This shaft joins the turning bell of a drone's outrunner motor to its two bearings and centres the propeller. 1,800 a year.

Depths are measured down from the bell's top face.
- Bell: bore 11.98 mm down to 14 mm, with a recess 16.5 mm wide and 2 mm deep at the top.
- Bearings: 12 mm bore, 8 mm wide, at depths 14 to 22 and 29 to 37 mm. The lower one takes the thrust.
- A fixed floor lies at a depth of 41.4 mm.
- Propeller holder, screwed to the bell: 10 mm bore for the first 8 mm above the face, 18 mm wide above that, up to a plate at 23.4 mm.
- Thrust lifts the bell with up to 200 N at 3,900 rpm. Torque passes from the bell directly to the holder.
- Wet, with fertiliser and pesticide.
- The bearings must be replaceable.

Torque bypasses the shaft, so it has to locate, and to carry 200 N upward. Stainless 303 suits the wet and turns freely, so the part comes off the lathe in two collet chuckings.

The journal is 12.01 mm: a light press in the bearings and 0.03 mm of interference in the bell. A collar, 16 mm wide and 2 mm thick, fills the bell's recess. The rising bell pushes against it, so the press fit does not have to hold the thrust.

At the other end a circlip under the lower bearing passes the thrust on, and comes off to change bearings. Its groove is 11.5 mm in diameter and 1.1 mm wide. The groove's shoulder has about 9 mm², so 200 N makes 21 MPa. The shaft ends 2 mm below the groove, 1.4 mm above the floor.

Above the collar a 9.95 mm stub centres the holder. It stops 0.4 mm short of the plate.

The part in build123d (millimetres):

```python
"""Motor shaft; z points up, and the bell's top face lies at z = 84."""

from build123d import *

BELL_TOP = 84
SHAFT_D = 12
LOWER_BEARING_Z = 47
JOURNAL_D, COLLAR_D, COLLAR_H, STUB_D, STUB_TOP = SHAFT_D + 0.01, 16, 2, 10, 107  # the journal is m5
CUT = Mode.SUBTRACT


def outline(points, plane=Plane.XY, corner=0):
    with BuildSketch(plane) as shape:
        with BuildLine():
            Polyline(*points, close=True)
        make_face()
        if corner:
            fillet(shape.vertices(), corner)
    return shape.sketch


def half_section(*steps):
    """The section of a round piece, from (diameter, z) corners."""
    return outline([(d / 2, z) for d, z in steps], Plane.XZ)


def groove(floor, zs):
    """A ring groove down to diameter floor, in the part being built."""
    revolve(half_section(*[(floor, z) for z in zs], *[(2 * floor, z) for z in zs[::-1]]), mode=CUT)


COLLAR_Z = BELL_TOP - COLLAR_H
CIRCLIP_GROOVE, CIRCLIP_SLOT, CIRCLIP_T, SHAFT_END = 11.5, 1.1, 1, 44  # DIN 471
GROOVE = (LOWER_BEARING_Z - CIRCLIP_T, LOWER_BEARING_Z - CIRCLIP_T + CIRCLIP_SLOT)
JOURNAL = ((SHAFT_D - 1, SHAFT_END), (JOURNAL_D, SHAFT_END + 0.5), (JOURNAL_D, COLLAR_Z), (COLLAR_D, COLLAR_Z))
STUB = ((STUB_D - 1, STUB_TOP), (STUB_D - 0.05, STUB_TOP - 0.5), (STUB_D - 0.05, BELL_TOP), (COLLAR_D, BELL_TOP))

with BuildPart() as shaft:
    revolve(half_section((0, SHAFT_END), *JOURNAL, *STUB[::-1], (0, STUB_TOP)))
    groove(CIRCLIP_GROOVE, GROOVE)

result = shaft.part
```
